Wanted, 500 a year: the shaft that brings a robot's last drive into the wrist and turns it through a right angle. Its datum is the point where the two axes cross. The mating wheel has 16 straight mitre teeth of module 2.5. Two ball bearings of 17 × 30 × 7 mm start at 32 and 147 mm, with a 0.5 mm shim before the first and an M17 × 1 locknut behind the second. A 20 mm shaft seal lies from 24 to 31 mm. Between the bearings the shaft runs inside a 24 mm bore, together with a spacer. From 162 to 202 mm a sliding sleeve drives it, with 17 spline teeth of module 0.8. Peak torque, losses included, is 15.4 N m and speed 3,500 rpm. The teeth run in grease; the spline end is dry.

Teeth, seal land, bearings and spline must run true to each other, so I make one piece rather than fit a gear on a shaft of 17 mm. It is turned from 16MnCr5. The mitre teeth are milled and the spline is hobbed. Teeth and seal land are case-hardened, and the seats are ground.

The mitre teeth lie from 15 to 23 mm. A 20 mm land follows for the seal and ends at 31.5 mm, where the shim sits. Changing that shim sets the gear's backlash. Behind it one 17 mm seat carries both bearings and the spacer, and the locknut clamps them together. A grinding wheel cannot leave a sharp corner where this seat meets the shim's shoulder: the wheel's radius would hold the shim off its shoulder, as the shim's 17.1 mm bore has only 0.04 mm of play a side on the seat. So the seat starts with a groove 0.2 mm deep, from 31.5 to 33.5 mm. There the shim has 0.24 mm of play a side, which clears the groove's own corner radius of 0.2 mm at most; grease holds the shim central until it is clamped. The first bearing still sits on 5.5 of its 7 mm.

The spline teeth start only at 176 mm. The neck before them, 11.2 mm thick, lies below their roots, so the hob can run out. It is the weakest section: 15.4 N m gives 16 × 15,400 / (π × 11.2³) = 56 MPa in shear, which this steel bears easily.

CAD program (build123d, mm):

```python
"""J6 bevel shaft."""

import math
from dataclasses import dataclass
from build123d import *

LEAD_IN = 0.5
TIGHT = 0.012  # m5 or N6 at a bearing ring that turns; a ring that stands sits in a seat of its own size
BACKLASH = 0.05  # modules off each tooth: 0.25 mm in the mitre mesh, of which the quench and the centres take half at most; 0.04 mm off each spline tooth
SHIM = 0.5  # behind each mitre wheel; chosen at assembly to set its backlash
PRESSURE_ANGLE = 20
Z = Vector(0, 0, 1)
ROOT_HALF = math.sqrt(0.5)


def outline(corners):
    """A flat face through corners (x, y), or (x, y, radius) where one is rounded."""
    with BuildSketch(mode=Mode.PRIVATE) as sketch:
        Polygon(*[c[:2] for c in corners], align=None)
        for x, y, radius in (c for c in corners if len(c) == 3):
            fillet(sketch.vertices().sort_by_distance((x, y, 0))[0], radius)
    return sketch.sketch.face()


def panel(x0, x1, y0, y1, radius=None):
    return [(x, y, radius) if radius else (x, y) for x, y in ((x0, y0), (x1, y0), (x1, y1), (x0, y1))]


def turn(profile, plane=Plane.XY, mode=Mode.ADD):
    """Revolves corners (r, z) about the plane's normal."""
    side = Plane(plane.origin, x_dir=plane.x_dir, z_dir=-plane.y_dir)
    revolve(side * outline(profile), Axis(plane.origin, plane.z_dir), mode=mode)


def slab(corners, plane, start, end, blend=0, taper=0, mode=Mode.ADD):
    """Extrudes an outline from start to end along the plane's normal; blend rounds the edges of both ends."""
    with BuildPart(mode=Mode.PRIVATE) as block:
        extrude(plane.offset(start) * outline(corners), abs(end - start), dir=plane.z_dir * math.copysign(1, end - start), taper=taper)
        if blend:
            ends = block.faces().filter_by(GeomType.PLANE).filter_by(lambda f: abs(f.normal_at().dot(plane.z_dir)) > 0.999)
            fillet([edge for face in ends for edge in face.edges()], blend)
    add(block.part, mode=mode)


def machine(*cuts):
    if cuts:
        add([tool for cut in cuts for tool in cut.tools()], mode=Mode.SUBTRACT, clean=False)


@dataclass
class Turned:
    """A turned shape from z = start: outside and inside are steps (diameter, up to z). Edges are chamfered, but not those of small drilled bores."""

    start: float
    outside: list
    inside: list = ()
    fits: tuple = ()  # diameters that are finished to a fit
    thread: tuple = None  # diameter, pitch, from z, to z; its relief lies under from
    neck: tuple = None  # diameter, from z, to z of a groove in which a hob runs out

    @property
    def end(self):
        return self.outside[-1][-1]

    def contour(self, steps, side):
        """Corners (r, z) with z rising; a step (d at its start, d at its end, up to z) is a cone."""
        corners, z0 = [], self.start
        for k, (*d, z1) in enumerate(steps):
            r0, r1 = d[0] / 2, d[-1] / 2
            edged = len(d) == 1 and (side > 0 or d[0] > 14 or d[0] > 10 and d[0] in self.fits)
            first = edged and (k == 0 or side * (r0 - steps[k - 1][-2] / 2) > LEAD_IN + 0.1)
            last = edged and (k == len(steps) - 1 or side * (r1 - steps[k + 1][0] / 2) > LEAD_IN + 0.1)
            corners += [(r0 - side * LEAD_IN, z0), (r0, z0 + LEAD_IN)] if first else [(r0, z0)]
            corners += [(r1, z1 - LEAD_IN), (r1 - side * LEAD_IN, z1)] if last else [(r1, z1)]
            z0 = z1
        return [c for k, c in enumerate(corners) if k == 0 or math.dist(c, corners[k - 1]) > 1e-6]

    @property
    def relief(self):
        """Diameter, from z, to z of the thread's run-out groove."""
        d, pitch, z0, _ = self.thread
        return d - 1.6 * pitch, z0 - 3.15, z0

    def build(self):
        outer = self.contour(self.outside, 1)
        inner = self.contour(self.inside, -1) if self.inside else [(0, self.start), (0, outer[-1][1])]
        turn(outer + inner[::-1])
        if self.thread:
            d, z0, z1 = self.relief
            turn(panel(d / 2, self.thread[0] / 2 + 1, z0, z1), mode=Mode.SUBTRACT)
        if self.neck:
            d, z0, z1 = self.neck
            turn(panel(d / 2, d, z0, z1), mode=Mode.SUBTRACT)


def flank(module, teeth, backlash=BACKLASH):
    """One side of an involute tooth gap: (radius, half angle) at the root, where the involute starts, halfway, and past the tip."""
    pitch_r = module * teeth / 2
    base_r, root_r, top_r = pitch_r * math.cos(math.radians(PRESSURE_ANGLE)), pitch_r - 1.25 * module, pitch_r + 1.15 * module

    def involute(r):
        angle = math.acos(min(1, base_r / r))
        return math.tan(angle) - angle

    low = max(base_r, root_r + 0.3 * module)
    return [(r, math.pi / 2 / teeth + backlash / teeth + involute(r) - involute(pitch_r)) for r in (root_r, low, (low + top_r) / 2, top_r)]


def tooth_gap(left, right):
    return Wire([Edge.make_line(left[0], left[1]), Edge.make_three_point_arc(*left[1:]), Edge.make_line(left[3], right[3]),
                 Edge.make_three_point_arc(*right[:0:-1]), Edge.make_line(right[1], right[0]), Edge.make_line(right[0], left[0])])


@dataclass
class Spur:
    """Spur teeth from z = start to end, one of them on the +x axis."""

    module: float
    teeth: int
    start: float
    end: float

    @property
    def tip(self):
        return self.module * (self.teeth + 2)

    def apart(self, other):
        return self.module * (self.teeth + other.teeth) / 2

    def tools(self):
        sides = [[(r * math.cos(a), side * r * math.sin(a), self.start - 0.2) for r, a in flank(self.module, self.teeth)] for side in (-1, 1)]
        gap = Solid.extrude(Face(tooth_gap(*sides)), Z * (self.end - self.start + 0.4))
        return [gap.rotate(Axis.Z, 360 * (k + 0.5) / self.teeth) for k in range(self.teeth)]


@dataclass
class Mitre:
    """Straight mitre teeth with the apex at the origin; the wheel lies between z = front and back."""

    module: float
    teeth: int
    front: float
    back: float

    @property
    def cone(self):
        return self.module * self.teeth * ROOT_HALF

    @property
    def blank(self):
        """The tip cone, a narrow land and the back cone, as steps of a turned shape."""
        slope, land = (self.cone + self.module) / (self.cone - self.module), (self.cone + self.module) * ROOT_HALF - 0.3
        heel = self.cone / ROOT_HALF
        return [(2 * self.front * slope, 2 * land, land / slope), (2 * land, 2 * land, heel - land), (2 * land, 2 * (heel - self.back), self.back)]

    def side(self, sign):
        """A flank of the gap that lies on +x, on the back cone."""
        points = [(r * math.cos(a) - self.cone, sign * r * math.sin(a)) for r, a in flank(self.module, self.teeth / ROOT_HALF)]
        return [Vector((self.cone + h) * ROOT_HALF, y, (self.cone - h) * ROOT_HALF) for h, y in points]

    def tools(self):
        gap = Solid.make_loft([tooth_gap(*[[p * size for p in self.side(sign)] for sign in (-1, 1)]) for size in (0.6, 1.08)], ruled=True)
        return [gap.rotate(Axis.Z, 360 * (k + 0.5) / self.teeth) for k in range(self.teeth)]


def turned_piece(shape, *cuts):
    with BuildPart() as part:
        shape.build()
        machine(*cuts)
    return part.part


def side(corners, y0, y1, blend=0, mode=Mode.ADD):
    """Extrudes a side view (x, z) from y0 to y1."""
    slab(corners, Plane.XZ, -y1, -y0, blend, mode=mode)


SPLINE_MODULE, SPLINE_TEETH, STUB_LENGTH, STUB_NECK = 0.8, {"J5": 45, "J6": 17}, 40, 14
STUB = {axis: round(SPLINE_MODULE * (teeth + 2), 1) for axis, teeth in SPLINE_TEETH.items()}


def spline(axis, shoulder):
    return Spur(SPLINE_MODULE, SPLINE_TEETH[axis], shoulder + STUB_NECK, shoulder + STUB_LENGTH)


def spline_neck(axis, shoulder):
    return STUB[axis] - 5 * SPLINE_MODULE, shoulder, shoulder + STUB_NECK


J6_MITRE = Mitre(2.5, 16, 15, 23)
TUBE_END = {"J5": 114, "J6": 162}  # behind the wrist centre
J6_BEARINGS = (32, TUBE_END["J5"] + STUB_LENGTH - 7)
FRONT_SPLINES = {axis: spline(axis, z) for axis, z in TUBE_END.items()}
GROOVE_DEPTH, GROOVE_WIDTH = 0.2, 2  # the grinding wheel runs out in it at the shim's shoulder; its corner radius is 0.2 at most
J6_BEVEL_SHAFT = Turned(J6_MITRE.front, [*J6_MITRE.blank, (20, J6_BEARINGS[0] - SHIM),
                                         (17 + TIGHT - 2 * GROOVE_DEPTH, J6_BEARINGS[0] - SHIM + GROOVE_WIDTH), (17 + TIGHT, 153), (17, TUBE_END["J6"]), (STUB["J6"], FRONT_SPLINES["J6"].end)],
                        fits=(20, 17 + TIGHT), thread=(17, 1, 155, TUBE_END["J6"]), neck=spline_neck("J6", TUBE_END["J6"]))

result = turned_piece(J6_BEVEL_SHAFT, J6_MITRE, FRONT_SPLINES['J6'])
```
